- Wipes the pane under a window cleaning robot and seals its 5 kPa suction space; pressed on with about 19 N. Users take it off to wash it.
- Datum: centre of the robot, y the way it drives.
- Above: a flat plate with hook tapes, 20 wide: 88 long at y ±89, 184 long at x ±58.5, 28 long at (±80.5, ±71.5). A bead, 93 x 199 inside and 1.5 wide, stands 0.6 into the pad's back.
- The air intake at the centre needs at least 65 x 140 open to the glass.
- Tracks run at |x| 73 to 93, within |y| 50.
- Corner sleeves, 19 across at (±98, ±98), yield 2.5 inward along the diagonals.
- Frames stop the robot 107.5 from its centre; at most 5 may stay unwiped.
- 30,000 a year.

Wiping close to a frame sets the outline: 206.4 mm square leaves 4.3 mm. The pad has to be soft, absorbent and washable, so it is a 3 mm microfibre laminate whose loop back clings to the hook tapes and peels off.

The 72 x 156 mm opening lets the suction reach the glass. Round it lies a sealing land 25 mm wide at the ends and 34.5 mm at the sides, wide enough to carry the tapes and the bead.

Notches start at x ±70.5 and run 113 mm along the sides, so the cloth stays 2.5 mm from the track drives. Each corner is cut back, with a 20 mm round where the sleeve stands when it has yielded. That leaves 0.5 mm round it.

The piece is flat with no features in its thickness, so one stroke of a steel-rule die cuts outline and opening together.

CAD program (CadQuery, mm):

```python
"""Pad."""

import math
import cadquery as cq

cos = lambda angle: math.cos(math.radians(angle))
four = lambda x, y: [(x, -y), (x, y), (-x, y), (-x, -y)]
SKIRT_L = 178
PAD_T = 3
PAD_W = 206.4
PAD_OPENING, PAD_NOTCH_X, PAD_NOTCH_L = (72, 156), 70.5, 113
FOOT_PITCH = 196
SLEEVE_D = 19
CORNER_TRAVEL = 2.5


def both_sides(places):
    return [*places, *[(-x, -y) for x, y in places]]


def disc(diameter, *places):
    return cq.Workplane("XY").pushPoints(places or [(0, 0)]).circle(diameter / 2).extrude(PAD_T)


def oblong(length, width, radius=0, *places):
    body = cq.Workplane("XY").pushPoints(places or [(0, 0)]).rect(length, width).extrude(PAD_T)
    return body.edges("|Z").fillet(radius) if radius else body


def pad_outline(width):
    """The square of pad and plate, cut away where the sleeves stand and yield."""
    yielded = FOOT_PITCH / 2 - CORNER_TRAVEL * cos(45)
    return (
        oblong(width, width)
        .cut(oblong(30, 30, 0, *four(SKIRT_L / 2 + 15, SKIRT_L / 2 + 15)))
        .cut(disc(SLEEVE_D + 1, *four(yielded, yielded)))
    )


pad = (
    pad_outline(PAD_W)
    .cut(oblong(*PAD_OPENING, 10))
    .cut(oblong(80, PAD_NOTCH_L, 4, *both_sides([(PAD_NOTCH_X + 40, 0)])))
)

result = pad
```
